A toy drone's camera tilts by hand in its nose, and this piece keeps it in its bearings. The camera's holder has two 4.0 mm trunnions across the body; with the tilt axis as datum and x toward the tail, they lie in half-round saddles of the hull that end at axis height, between 6.45 and 7.85 mm to each side. A rubber ring of 1 mm cord sits round each trunnion just inside the saddles, and must be squeezed sideways to 0.85 mm above the axis as well as below. The holder and camera sweep a radius of 6.6 mm above and behind the axis. Two hull posts with pilot holes for 1.7 mm screws stand at x 8.7, y ±3.4, with their tops at z 3.0. Lamps overhead leave 8 mm of height. 200,000 pieces a year.

The piece is a small bridge with two cheeks, moulded in ABS like any lightly loaded bracket at this volume.

The cheeks stand on the saddles, with their inner faces 12.9 mm apart at the axis. They continue the saddles upward, so each rubber ring is squeezed all round and gives even friction. A half-round notch of 4.2 mm closes over each trunnion with 0.1 mm of play; the rings, not the plastic, hold the camera where it is set.

The bridge is 1.2 mm thick and lies on the two posts from x 6.6 to 11.0, so its nearest edge, 7.2 mm from the axis, stays 0.6 mm outside the camera's sweep. In front of it the channel is open upward, which leaves the camera free to turn and its ribbon free to pass. Two 2.1 mm holes take the screws.

The top lies 4.2 mm above the axis, well under the lamps. The outside has 2.5 degrees of draft and the channel 0.6, so the piece leaves a two-part mould without slides.

The model, in build123d:

```python
"""Camera clamp."""

import math
from functools import cache
from build123d import *

WALL = 1.2
SKIN_DRAFT = 2.5
RIB_DRAFT = 0.6
SIDES = (1, -1)
BODY_CLEAR = 2.1
TILT_GAP = 0.85
TILT_X = -71.5
TILT_Z = 10.9
SLOT_X = -66.1
TRUNNION_D, SHOULDER_Y, CHEEK_T, CHEEK_X = 4, 5.6, 1.4, (-75, -60.4)
CHEEK_Y = SHOULDER_Y + TILT_GAP
CLAMP_Z, CLAMP_SCREWS = 13.9, [(-62.8, side * 3.4) for side in SIDES]


def lean(height, angle):
    return height * math.tan(math.radians(angle))


def outline(corners):
    """A face through corners (x, y, radius)."""
    with BuildSketch() as sketch:
        with BuildLine():
            Polyline(*[c[:2] for c in corners], close=True)
        make_face()
        for x, y, radius in (c for c in corners if len(c) > 2 and c[2]):
            fillet(sketch.vertices().sort_by_distance((x, y, 0))[0], radius)
    face = sketch.face()
    return face if face.normal_at().Z > 0 else -face


def oblong(x0, x1, y0, y1, radius=0):
    return outline([(x, y, radius) for x, y in ((x0, y0), (x1, y0), (x1, y1), (x0, y1))])


def prism(face, z0, z1, angle=0, level=None):
    """The face drawn out from z0 to z1. It has its own size at level, and its walls lean in by angle as they rise."""
    with BuildPart() as solid:
        extrude(face.moved(Location((0, 0, z0))), z1 - z0, dir=(0, 0, 1))
        if angle:
            walls = [f for f in solid.faces() if abs(f.normal_at().Z) < 0.5]
            draft(walls, Plane.XY.offset(z0 if level is None else level), angle)
    return solid.part


def pillar(x, y, z0, z1, d, angle=0):
    """A round boss or hole of diameter d at z0 that narrows by angle toward z1."""
    plane = Plane((x, y, z0), x_dir=(1, 0, 0), z_dir=(0, 0, z1 - z0))
    height = abs(z1 - z0)
    return Solid.make_cone(d / 2, d / 2 - lean(height, angle), height, plane) if angle else Solid.make_cylinder(d / 2, height, plane)


def rod(start, way, length, d):
    return Solid.make_cylinder(d / 2, length, Plane(start, z_dir=way))


def clamp_skin():
    half = CHEEK_Y + CHEEK_T
    return prism(oblong(CHEEK_X[0] - TILT_X, CHEEK_X[1] - TILT_X, -half, half), 0, CLAMP_Z + WALL - TILT_Z, SKIN_DRAFT)


@cache
def make_camera_clamp():
    """A bridge with two cheeks that close the saddles; its origin is on the tilt axis."""
    (x0, x1), top = (x - TILT_X for x in CHEEK_X), CLAMP_Z + WALL - TILT_Z
    with BuildPart() as clamp:
        add(clamp_skin())
        bridge = SLOT_X + 1.2 - TILT_X
        channel = prism(oblong(x0 - 1, x1 + 1, -CHEEK_Y, CHEEK_Y), -1, top + 1, RIB_DRAFT, 0)
        add(channel - prism(oblong(bridge, x1 + 2, -10, 10), top - WALL, top + 2), mode=Mode.SUBTRACT)
        add(rod((0, -10, 0), (0, 1, 0), 20, TRUNNION_D + 0.2), mode=Mode.SUBTRACT)
        add([pillar(x - TILT_X, y, 0, top, BODY_CLEAR) for x, y in CLAMP_SCREWS], mode=Mode.SUBTRACT)
    return clamp.part


result = make_camera_clamp()
```
